- An inner door that carries four small glass doors, so one shelf level can be reached alone. It swings open whole to let shelves out.
- Datum: centre of the chamber mouth, which is 490 x 665 mm. A gasket touches the frame's rear on a line of about 497 x 672 mm. Hinge eyes start 256 mm to the side.
- Window centres are at heights ±76.5 and ±229.5 mm. Each window's seal fits an opening of 395 x 115 mm with 42.5 mm corners, and covers 11 mm round it.
- Panes are 420 x 138 x 5 mm. Their fronts lie 11.3 mm behind the frame's front face, and the seals need 3.7 mm behind them.
- M4 screws: latch keepers 234 mm right, 18 mm above and below each window centre; hinges 234 mm left, likewise at the outer windows; a closing lever at 234 mm right, height 0.
- Each glass door weighs 0.85 kg. It hangs on two butt hinges, 29 mm above and below its window centre, whose fixed leaves are spot-welded to the frame on an upright face 223 mm left, square to the front.
- Must also hang on the right.
- Humid air at 45 °C, ethanol.
- 2,000 a year.

A flat sheet with four large openings would twist and leave the gasket. I draw the frame as a tray, whose 20 mm deep wall runs right round and stiffens it. It is 1 mm stainless 304, polished, for the wet air and ethanol.

The depth follows from the glass: 11.3 mm to its front, 5 mm of pane and 3.7 mm for the seal make 20 mm. The recess is 446 x 634 mm, so each pane has 13 mm at its ends for hinges and latch. The recess's left wall, 223 mm from the middle, takes the welded leaves of the glass hinges.

Outside, the frame measures 510 x 700 mm. That puts its flat rim over the gasket line and stops 1 mm short of the hinge eyes. The rim is 32 mm wide at the sides and takes all the M4 screws in 4.3 mm holes.

Between windows, 38 mm of metal remains; two seals cover 22 mm of it. Windows and holes are pierced after drawing, so they keep their places.

The holes are alike above and below the middle, so the frame turned upside down hangs on the right.

The model, in build123d:

```python
"""Frame, centred on the origin, with its front face on z = 0.
y is up, +z points into the chamber and +x to the user's left, so the brief's right is at negative x."""

from math import radians, tan
from build123d import *

SHEET = 1
ROOM_H = 665
FLOOR = 165
MID = FLOOR + ROOM_H / 2
FRAME_W, FRAME_H, FRAME_Y, RECESS_W, RECESS_H, RECESS_D = 510, 700, -6, 446, 634, 20
WINDOW_W, WINDOW_H, WINDOW_R, WINDOW_PITCH = 395, 115, 42.5, 153
WINDOW_Z = [MID + (k - 1.5) * WINDOW_PITCH for k in range(4)]
RIM_X = 234
RIM_PITCH = 36
FRAME_HINGE_Z = WINDOW_Z[::3]
BELOW = (Align.CENTER, Align.CENTER, Align.MAX)


def front(x, y, z):
    return Plane((x, y, z), (1, 0, 0), (0, -1, 0)).location


def rear(x, y, z):
    return Plane((x, y, z), (-1, 0, 0), (0, 1, 0)).location


def pair(centre, pitch):
    return centre - pitch / 2, centre + pitch / 2


FRAME_AT = rear(0, FRAME_Y, MID)
KEEPER_SCREWS = [front(RIM_X, FRAME_Y, z) for mid in WINDOW_Z for z in pair(mid, RIM_PITCH)]
LEAF_SCREWS = [front(-RIM_X, FRAME_Y, z) for mid in FRAME_HINGE_Z for z in pair(mid, RIM_PITCH)]
PIVOT = front(RIM_X, FRAME_Y, MID)


def slab(width, length, t, corner=0, at=(0, 0), spots=(), d=0):
    """A flat plate on z = 0, with holes of diameter d."""
    with BuildPart() as plate:
        with BuildSketch():
            with Locations(at):
                RectangleRounded(width, length, corner) if corner else Rectangle(width, length)
            if spots:
                with Locations(*spots):
                    Circle(d / 2, mode=Mode.SUBTRACT)
        extrude(amount=t)
    return plate.part


def holes(seat, places, d, reach=6):
    """Holes at these places of the product, in the piece that is being built and lies at seat."""
    with Locations(*[seat.inverse() * place for place in places]):
        Cylinder(d / 2, 2 * reach, mode=Mode.SUBTRACT)


def form(t, lift, bosses):
    """The solid under a pressed sheet's lower face (lift 0) or upper face (lift t).
    A boss is width, length, corner, height, slope, bend radius and places; each stands on the one before."""
    with BuildPart() as tool:
        with Locations((0, 0, lift)):
            Box(900, 900, 30, align=BELOW)
        level = lift
        for width, length, corner, height, slope, radius, places in bosses:
            grow = lift * tan(radians(45 - slope / 2))
            with BuildSketch(Plane.XY.offset(level)):
                with Locations(*places):
                    RectangleRounded(width + 2 * grow, length + 2 * grow, corner + grow)
            extrude(amount=height, taper=slope)
            fillet(tool.edges().group_by(Axis.Z)[-1], radius + lift)
            land = tool.faces().filter_by(Plane.XY).filter_by_position(Axis.Z, level - 0.01, level + 0.01)[0]
            fillet([edge for wire in land.inner_wires() for edge in wire.edges()], radius + t - lift)
            level += height
    return tool.part


def pressed(t, bosses, width, length, corner=0, tool=form):
    with BuildPart() as sheet:
        add(slab(width, length, 100, corner))
        add(tool(t, t, bosses), mode=Mode.INTERSECT)
        add(tool(t, 0, bosses), mode=Mode.SUBTRACT)
    return sheet.part


FRAME_FORM = [(RECESS_W, RECESS_H, 40, RECESS_D, 0, 2.5, [(0, 0)])]

with BuildPart() as frame:
    add(pressed(SHEET, FRAME_FORM, FRAME_W, FRAME_H, 35))
    with BuildSketch(Plane.XY.offset(RECESS_D)):
        with GridLocations(0, WINDOW_PITCH, 1, len(WINDOW_Z)):
            RectangleRounded(WINDOW_W, WINDOW_H, WINDOW_R)
    extrude(amount=SHEET, mode=Mode.SUBTRACT)
    holes(FRAME_AT, KEEPER_SCREWS + LEAF_SCREWS + [PIVOT], 4.3)

result = frame.part
```
